Two posts on a boat's deck carry its folding handle. This is one of them. The datum is the centre of its foot, on the deck surface.

- Handle leg: 8 mm round rod, pivoting on a 3 x 14 mm spring pin that lies across the boat, 15.5 mm above the deck. The leg runs 4 mm past the pivot, and its chamfered end sweeps a radius of 4.2 mm.
- The handle stands upright, folds 90° aft and must not fold forward.
- Fixing: an M4 screw from below, reaching 5.7 mm above the deck.
- An O-ring under the foot lies in a 7.8 mm recess in the deck, which the foot must cover.
- Load: 50 N upward.
- In plain view, wet, and rubbed by hands.
- 40,000 a year.

The post is round apart from one slot, so I turn it from free-cutting brass, mill the slot and chrome it for looks and wear. It is 15 mm across, which covers the O-ring's recess, and 21.5 mm high with a 4.5 mm rounded crown.

The slot is 8.6 mm wide, 0.3 mm a side round the leg, and is open aft and above. Ahead it ends in a round wall 4.65 mm from the pivot, so the handle stops upright and folds only aft. The floor, 4.7 mm below the pivot, clears the leg's sweep by 0.5 mm.

The cheeks beside the slot are 3.2 mm thick at the pivot, and the 3 mm cross hole holds the spring pin in both. The 14 mm pin stays inside the 15 mm post.

From below, M4 thread runs 7 mm deep. The drill's point stops 1.6 mm under the slot's floor, so water can't follow the screw into the hull.

The model, in CadQuery:

```python
"""Handle mount."""

from math import radians, tan
import cadquery as cq

MOUNT_D = 15
MOUNT_H = 21.5
PIVOT_H = 15.5
SLOT_W = 8.6
SLOT_AHEAD = 0.35
SLOT_FLOOR = 10.8
MOUNT_THREAD = 7
PIVOT_D = 3


def slope(angle):
    return tan(radians(angle))


def turned(*points):
    """A body of revolution about z through (radius, z) points."""
    return cq.Workplane("XZ").polyline(points).close().revolve(360, (0, 0, 0), (0, 1, 0))


MOUNT_CROWN, MOUNT_DRILL = 4.5, 8.6

mount = (
    cq.Workplane("XY")
    .circle(MOUNT_D / 2)
    .extrude(MOUNT_H)
    .faces(">Z")
    .edges()
    .fillet(MOUNT_CROWN)
    .faces("<Z")
    .edges()
    .chamfer(0.4)
)

slot = (
    cq.Workplane("XY", origin=(0, SLOT_AHEAD - MOUNT_D / 2, SLOT_FLOOR))
    .slot2D(MOUNT_D + SLOT_W, SLOT_W, 90)
    .extrude(MOUNT_H)
)
pivot = (
    cq.Workplane("YZ", origin=(0, 0, PIVOT_H))
    .circle(PIVOT_D / 2)
    .extrude((MOUNT_D + 1) / 2, both=True)
)
thread = turned((0, 0), (2, 0), (2, MOUNT_THREAD), (1.65, MOUNT_THREAD), (1.65, MOUNT_DRILL), (0, MOUNT_DRILL + 1.65 / slope(70)))  # M4

result = mount.cut(slot).cut(pivot).cut(thread)
```
